A mobile robot needs a carrier for its electronics, 1,000 a year, resting on four M5 spacers at (±112, −44) and (±76, −208) mm from the robot's centre, with y to the rear. On top go two 120 × 94 mm circuit boards centred at (±92, −129), each held at its middle and at corners 111 × 85 mm apart, and three servo drivers with screws 76 mm apart: two across at (±105, 5), one lengthwise at (0, −180). The drivers shed their heat into the carrier. An obstacle sensor hangs below by two M4 screws at (±22, −236). A 60 mm square motor stands upright through this level at (0, −100), and 20 mm pillars at (±138, −68). Cables cross the middle and pass down at five places. The room ends at x = ±167, at a battery at y = 48, and at a cover of 253 mm inside radius.

The load is about a kilogram of electronics, so stiffness and heat matter more than strength. A flat sheet of 2.66 mm 5052-H32 does both jobs: the drivers lie flat on the metal, which spreads their heat. It is laser-cut with every hole in the same pass, and anodised.

The outline is a U. Its slot is 64 mm wide and lets the upright motor through with 2 mm a side. A 22 mm bar bridges the slot at y = −30; it ties the two arms together and carries the cables across. The pillars pass 22 mm holes.

Holes of 4.2 and 5.4 mm take standoffs and nuts that clinch into the sheet, so boards and drivers are screwed on from above with nothing to hold below. The two standoffs at (±36.5, −86.5) sit only 4.5 mm from the slot's edge, where their makers ask for about 6 mm. The boards fix their places, and a slot narrow enough to give 6 mm would leave the motor only 0.5 mm a side. So a close-fitting 64 mm block fills the slot while they are pressed; without it the edge would bulge and they would hold poorly. The block is no thicker than the sheet, so that the press tools clear it, and a comment in the program calls for it. Five 20 mm holes take rubber grommets, which keep the leads off the cut edge. The rear edge stops at y = 36, 12 mm short of the battery.

CAD program (build123d, mm):

```python
"""Electronics tray."""

import math
from functools import cache
from build123d import *

SIDES = (1, -1)
UP = (0, 0, 1)


def sin(degrees):
    return math.sin(math.radians(degrees))


def cos(degrees):
    return math.cos(math.radians(degrees))


def both(*points):
    """Each point and its mirror image across x = 0."""
    return [(side * x, *rest) for x, *rest in points for side in SIDES]


def corners(x, y, centre=(0, 0)):
    return [(centre[0] + i * x, centre[1] + j * y) for j in SIDES for i in SIDES]


SHEET = 2.66
PILLAR_D = 20
PILLARS = corners(138, 68)
BAY_HALF = 166
BAY_STAYS = both((112, -44), (76, -208))
BAY_GROMMET, BAY_GROMMETS = (20, 15, 3, 2.5), [*both((60, -64)), (62, -192), *both((90, -58))]  # hole, bore, groove, inner lip
BOARD_W = 120
BOARD_L = 94
BOARD_X = 92
BOARD_Y = -129
BOARD_HOLES = corners(BOARD_W / 2 - 4.5, BOARD_L / 2 - 4.5) + [(0, 0)]
# Press the standoffs at (±36.5, -86.5) with a close-fitting 64 mm block in the slot, no thicker than the sheet: they sit 4.5 from its edge.
STANDOFFS = [(side * BOARD_X + x, BOARD_Y + y) for side in SIDES for x, y in BOARD_HOLES]
DRIVER_EAR = 38
BAY_DRIVERS = {"left": (105, 5, 0), "right": (-105, 5, 0), "turret": (0, -180, 90)}
DRIVER_SCREWS = [(x + s * DRIVER_EAR * cos(turn), y + s * DRIVER_EAR * sin(turn)) for x, y, turn in BAY_DRIVERS.values() for s in SIDES]
RANGER_Y = -236
CABLE_BAR_Y = -30
DRILL_POINT = 0.3
REAMING_STOCK = 0.5


def drillings(holes):
    """What drill, tap and countersink take away."""
    cuts = []
    for h in holes:
        r = h.d / 2
        mouth = [(h.tap / 2, 0), (h.tap / 2, h.tap_depth), (r, h.tap_depth)] if h.tap else [(h.sink / 2, 0), (r, h.sink / 2 - r)] if h.sink else [(r, 0)]
        drill = h.d - REAMING_STOCK * h.reamed
        floor = dict.fromkeys([(r, h.depth), (drill / 2, h.depth), (0, h.depth + DRILL_POINT * drill)])
        cuts.append(Plane(h.at, z_dir=h.along) * turned((0, 0), *mouth, *floor))
    return cuts


def symmetric(half):
    """An outline from its half on the +x side."""
    return half + [(-x, y) for x, y in reversed(half)]


@cache
def turned(*profile):
    """A solid of revolution about z from (radius, z) corners."""
    with BuildPart() as solid:
        with BuildSketch(Plane.XZ):
            Polygon(*profile, align=None)
        revolve(axis=Axis.Z)
    return solid.part


def rounded(points, radius):
    with BuildSketch() as outline:
        Polygon(*points, align=None)
        fillet(outline.vertices(), radius)
    return outline.sketch


def plate(outline, thickness, holes=()):
    with BuildPart() as part:
        extrude(outline, thickness, dir=UP)
        if holes:
            add(drillings(holes), mode=Mode.SUBTRACT)
    return part.part


RANGER_SCREWS = both((22, RANGER_Y))

with BuildSketch() as outline:
    add(rounded(symmetric([(30, RANGER_Y - 8), (42, -227), (100, -211), (BAY_HALF, -168), (BAY_HALF, 36), (32, 36), (32, -134)]), 6))
    with Locations(*[p for p in PILLARS if p[1] < 0]):
        Circle(PILLAR_D / 2 + 1, mode=Mode.SUBTRACT)
    with Locations((0, CABLE_BAR_Y)):  # carries the cables that cross the middle
        Rectangle(70, 22)
    for points, d in ((BAY_GROMMETS, BAY_GROMMET[0]), (BAY_STAYS, 5.5), (STANDOFFS, 4.2), (DRIVER_SCREWS, 5.4), (RANGER_SCREWS, 4.5)):
        with Locations(*points):
            Circle(d / 2, mode=Mode.SUBTRACT)

result = plate(outline.sketch, SHEET)
```
